Design the mount for the motor that rolls a robot's forearm. Take the roll axis as origin, in the plane of the casting's bosses.

The motor stands above the bosses with its shaft pointing down to a belt. The shaft belongs at (29.8, 26.8), 40.1 mm from the origin in the direction 42°, and must move at least 1 mm either way along that line to tension the belt. The motor has a 40 mm square frame set parallel to x and y, a 30 mm pilot 2 mm high, and two M4 clearance holes on a 46 mm circle, at -45° and 135°.

The casting offers M4 threads at (-2, 41) and (43, -4). Earth screws with 8 mm washers stand at (-15.5, 39.5) and (41, -17.5). A tube support reaches 13 mm from the origin toward the motor. Belt pull peaks near 84 N. Quantity: 1,000 a year, indoors.

Everything lies in one plane and the pull is small, so this is a flat plate, laser-cut from 4 mm steel and zinc plated. The motor's screws come from above through its flange, so the plate itself carries their M4 threads, and 4 mm gives them nearly six turns.

The two casting screws pass slots 4.5 mm wide that run at 42°, along the belt's line. They give 1.5 mm each way. A 30.3 mm hole takes the pilot and lets the shaft through.

The outline is drawn round what it must hold: 19.5 mm round the shaft, 5 mm round the motor's screws and 7.5 mm round the slots. Those ends lie about 6 mm from the earth screws' centres in mid-travel, and 4.9 mm at the nearest when the plate is slid fully toward the roll axis, which leaves room for their washers of 4 mm radius. The inner edge passes the roll axis at 20 mm, clear of the tube support.

The model, in CadQuery:

```python
"""J4 motor plate."""

import math
import cadquery as cq

CLEAR = {4: 4.5}


def polar(r, degrees, x=0, y=0):
    return x + r * math.cos(math.radians(degrees)), y + r * math.sin(math.radians(degrees))


def ring(pcd, number, start=0, x=0, y=0):
    return [polar(pcd / 2, start + 360 * k / number, x, y) for k in range(number)]


def tangents(outline):
    """Each circle with the start angle and the sweep of its arc."""
    normals = [math.degrees(math.atan2(b[1] - a[1], b[0] - a[0]) - math.acos((a[2] - b[2]) / math.dist(a[:2], b[:2]))) for a, b in zip(outline, outline[1:] + outline[:1])]
    return [(x, y, r, start, (end - start) % 360) for (x, y, r), start, end in zip(outline, normals[-1:] + normals[:-1], normals)]


def wire_of(outline):
    wire = cq.Workplane("XY")
    for k, (x, y, r, start, sweep) in enumerate(tangents(outline)):
        begin, middle, end = [polar(r, start + sweep * part / 2, x, y) for part in range(3)]
        wire = wire.lineTo(*begin) if k else wire.moveTo(*begin)
        wire = wire.threePointArc(middle, end)
    return wire.close()


MOTOR_PILOT = 30
MOTOR_PCD = 46
MOTOR_SCREW = 4
MOTOR_SCREWS = 2

# belt pitch, belt length, teeth
PITCH, LENGTH, DRIVEN, DRIVER = 3, 171, 36, 24


def pitch_radius(pitch, teeth):
    return pitch * teeth / math.tau


def centres(pitch, length, driven, driver):
    """The distance between a belt's pulleys."""
    free = length - pitch * (driven + driver) / 2
    return (free + math.sqrt(free ** 2 - 8 * pitch_radius(pitch, driven - driver) ** 2)) / 4


MOTOR_PLATE_T = 4
SLOT_TRAVEL = 3
J4_MOTOR_ANGLE = 42
J4_PLATE_SCREWS = [(-2, 41), (43, -4)]
J4_MOTOR = polar(centres(PITCH, LENGTH, DRIVEN, DRIVER), J4_MOTOR_ANGLE)
J4_MOTOR_SCREWS = ring(MOTOR_PCD, MOTOR_SCREWS, -45, *J4_MOTOR)

outline = [(*J4_PLATE_SCREWS[1], 7.5), (*J4_MOTOR_SCREWS[0], 5), (*J4_MOTOR, 19.5), (*J4_MOTOR_SCREWS[1], 5), (*J4_PLATE_SCREWS[0], 7.5)]

result = (
    wire_of(outline)
    .extrude(MOTOR_PLATE_T)
    .faces(">Z")
    .workplane(origin=(0, 0, 0))
    .pushPoints(J4_PLATE_SCREWS)
    .slot2D(SLOT_TRAVEL + CLEAR[4], CLEAR[4], J4_MOTOR_ANGLE)
    .cutThruAll()
    .pushPoints([J4_MOTOR])
    .hole(MOTOR_PILOT + 0.3)
    .pushPoints(J4_MOTOR_SCREWS)
    .hole(MOTOR_SCREW)
)
```
